This is the foot's platform on a motorised leg trainer. The user may have no control of the foot. Positions are from the spindle's axis: x toward the heel, z up.

- It turns on a 12 mm spindle in two flanged bushes, 14 mm outside and 9 mm long, one pressed into each end. The flanges' inner faces are 82 mm apart.
- It must hang tread up by itself. A steel bar, 12 x 25 x 81 mm with 4 mm corner radii, runs parallel to the spindle with its centre at (4, -24). Two 3 x 20 mm spring pins are pressed through it along x, 35.4 mm to each side of its middle, and keep it from sliding out.
- A rubber strap, 2.8 mm thick with 25 mm ends and 14 x 5.2 mm slots, arches over the foot. It is fixed on both sides at x = 31, adjusts by its slots and leans 12 degrees.
- It carries a shoe pressed down with 400 N.
- It is wiped with disinfectant.
- 8,000 a year.

The platform needs a broad tread, a long bore, seats for the bar and fixings for the strap. Polypropylene gives these in one moulding and stands up to disinfectant.

The tread is 113 mm long and 82 mm wide. A 2.5 mm web at spindle height carries ribs above and below, 1.8 mm thick in a 2.5 mm rim. The ribs run along the mould's opening, so they need no slides. Toward the toe the lower ribs stop and the plate is shallower.

Two side cores form the bore, its bush seats and the bar's openings. The seats are 13.96 mm, a press fit for the bushes. Under load each bush sees 200 N / (12 x 9 mm) = 1.9 MPa.

A 4 mm lobe at each side grips the bar below the spindle, so its 0.18 kg turns the tread up, with the heel low. The openings go right through and polypropylene creeps, so the grip alone would not keep the bar in for good: its cross pins lie just inside the lobes and stop it both ways.

On each side the strap's slot buttons over a lipped stud, and a loop keeps the strap's end against the pedal.

The part in CadQuery (millimetres):

```python
"""Foot pedal."""

import math
import cadquery as cq

BUSH_OD = 14
BUSH_L = 9
BUSH_SPAN = 82
PEDAL_TOE, PEDAL_FRONT, PEDAL_HEEL, PEDAL_UP, PEDAL_DOWN, PEDAL_WALL = -49, -28, 64, 12, 11, 2.5
PEDAL_RIB_X, PEDAL_RIB_Y, PEDAL_RIB = (-22, 22, 42), (-14, 14), 1.8
PEDAL_HUB_D, PEDAL_BORE, LOBE_R, LOBE_Z, LOBE_T = 20, 13, 13, -29, 4
WEIGHT_W = 12
WEIGHT_H = 25
WEIGHT_R = 4
WEIGHT_X = 4
WEIGHT_Z = -24
WEIGHT_GRIP = 0.08
STUD_X, STUD_L, STUD_D, STUD_LIP, LOOP_GAP, LOOP_BAR, LOOP_Z = 31, 8, 4.4, 1.5, 4.4, 3, 5
STRAP_T = 2.8
STRAP_TAIL_W = 25
STRAP_LEAN = 12


def sin(degrees):
    return math.sin(math.radians(degrees))


def cos(degrees):
    return math.cos(math.radians(degrees))


def tan(degrees):
    return math.tan(math.radians(degrees))


def polar(radius, degrees):
    return radius * cos(degrees), radius * sin(degrees)


def pedal_plan(inset):
    return (
        cq.Sketch()
        .push([((PEDAL_TOE + PEDAL_HEEL) / 2, 0)])
        .rect(PEDAL_HEEL - PEDAL_TOE - 2 * inset, BUSH_SPAN - 2 * inset)
        .reset()
        .vertices("<X")
        .fillet(20 - inset)
        .reset()
        .vertices(">X")
        .fillet(6 - inset)
        .reset()
    )


def pedal_cells(depth):
    """The pockets between the ribs, from the web upwards."""
    floor = cq.Workplane("XY", origin=(0, 0, PEDAL_WALL / 2))
    ribs = (
        floor.pushPoints([(x, 0) for x in PEDAL_RIB_X])
        .rect(PEDAL_RIB, BUSH_SPAN)
        .extrude(depth, taper=0.6)
        .pushPoints([(0, y) for y in PEDAL_RIB_Y])
        .rect(-2 * PEDAL_TOE, PEDAL_RIB)
        .extrude(depth, taper=0.6)
    )
    return floor.placeSketch(pedal_plan(PEDAL_WALL)).extrude(depth, taper=-0.6).cut(ribs)


def pedal_core():
    """What a side core leaves free: the spindle's bore with its bush seat, and the weight's seat."""
    half, seat, bore = BUSH_SPAN / 2, BUSH_OD / 2 - 0.02, PEDAL_BORE / 2
    spindle = (
        cq.Workplane("XY")
        .polyline([(0, 0), (bore - 0.3, 0), (bore + 0.05, half - BUSH_L), (seat, half - BUSH_L), (seat, half + 1), (0, half + 1)])
        .close()
        .revolve(360, (0, 0, 0), (0, 1, 0))
    )
    weight = (
        cq.Workplane("XZ", origin=(WEIGHT_X, half - LOBE_T - 1, WEIGHT_Z))
        .rect(WEIGHT_W - WEIGHT_GRIP, WEIGHT_H - WEIGHT_GRIP)
        .extrude(-LOBE_T - 2)
        .edges("|Y")
        .fillet(WEIGHT_R - WEIGHT_GRIP / 2)
    )
    return spindle.union(weight)


LOOP_H = PEDAL_UP - LOOP_Z - 1
LOOP_X, LOOP_L = STUD_X - (LOOP_Z + LOOP_H / 2) * tan(STRAP_LEAN), STRAP_TAIL_W / cos(STRAP_LEAN) + LOOP_H * tan(STRAP_LEAN)


def pedal_side():
    """The lobe for the weight, the strap's loop and its stud."""
    half, web = BUSH_SPAN / 2, PEDAL_WALL / 2
    fore, tip, aft = ((WEIGHT_X + x, LOBE_Z + z) for x, z in (polar(LOBE_R, turn) for turn in (214, 270, 357)))
    draft = (
        cq.Workplane("YZ")
        .polyline([(half - LOBE_T, 0), (half, 0), (half - 50 * tan(0.6), -50), (half - LOBE_T + 50 * tan(0.6), -50)])
        .close()
        .extrude(half, both=True)
    )
    side = (
        cq.Workplane("XZ", origin=(0, half, 0))
        .moveTo(*fore)
        .lineTo(PEDAL_FRONT, -web)
        .lineTo(WEIGHT_X + LOBE_R + 1.5, -web)
        .lineTo(*aft)
        .threePointArc(tip, fore)
        .close()
        .extrude(LOBE_T + 1)
        .intersect(draft)
    )
    loop = (
        cq.Sketch()
        .rect(LOOP_L + 2 * LOOP_BAR, 2 * (LOOP_GAP + LOOP_BAR + 1))
        .vertices()
        .fillet(3)
        .reset()
        .rect(LOOP_L, 2 * (LOOP_GAP + 1), mode="s")
        .push([(0, -2 * LOOP_GAP)])
        .rect(2 * LOOP_L, 4 * LOOP_GAP, mode="s")
        .reset()
    )
    side = side.union(cq.Workplane("XY", origin=(LOOP_X, half - 1, LOOP_Z)).placeSketch(loop).extrude(LOOP_H, taper=1))
    for start, end, lip, taper in ((-1, STRAP_T + 0.2, 0, 0), (STRAP_T + 0.2, LOOP_GAP - 0.2, STUD_LIP, 25)):
        side = side.union(
            cq.Workplane("XZ", origin=(STUD_X, half + start, 0))
            .slot2D(STUD_L + 2 * lip, STUD_D + 2 * lip)
            .extrude(start - end, taper=taper)
        )
    return side


def pedal_body():
    half, web = BUSH_SPAN / 2, PEDAL_WALL / 2
    upper = cq.Workplane("XY").placeSketch(pedal_plan(0)).extrude(PEDAL_UP, taper=0.6)
    lower = cq.Workplane("XY").placeSketch(pedal_plan(0)).extrude(-PEDAL_DOWN, taper=0.6)
    # the toe plate is shallower
    toe = (
        cq.Workplane("XZ")
        .polyline([(PEDAL_FRONT, -PEDAL_DOWN), (PEDAL_FRONT - 14, -web), (PEDAL_TOE - 1, -web), (PEDAL_TOE - 1, -PEDAL_DOWN)])
        .close()
        .extrude(BUSH_SPAN, both=True)
    )
    hub = cq.Workplane("XZ").circle(PEDAL_HUB_D / 2 - 0.5).extrude(half - 0.4, both=True)
    side = pedal_side()
    return (
        upper.union(lower)
        .cut(toe)
        .cut(pedal_cells(PEDAL_UP))
        .cut(pedal_cells(PEDAL_DOWN).mirror("XY"))
        .union(hub)
        .union(side)
        .union(side.mirror("XZ"))
    )


core = pedal_core()
result = pedal_body().cut(core).cut(core.mirror("XZ"))
```
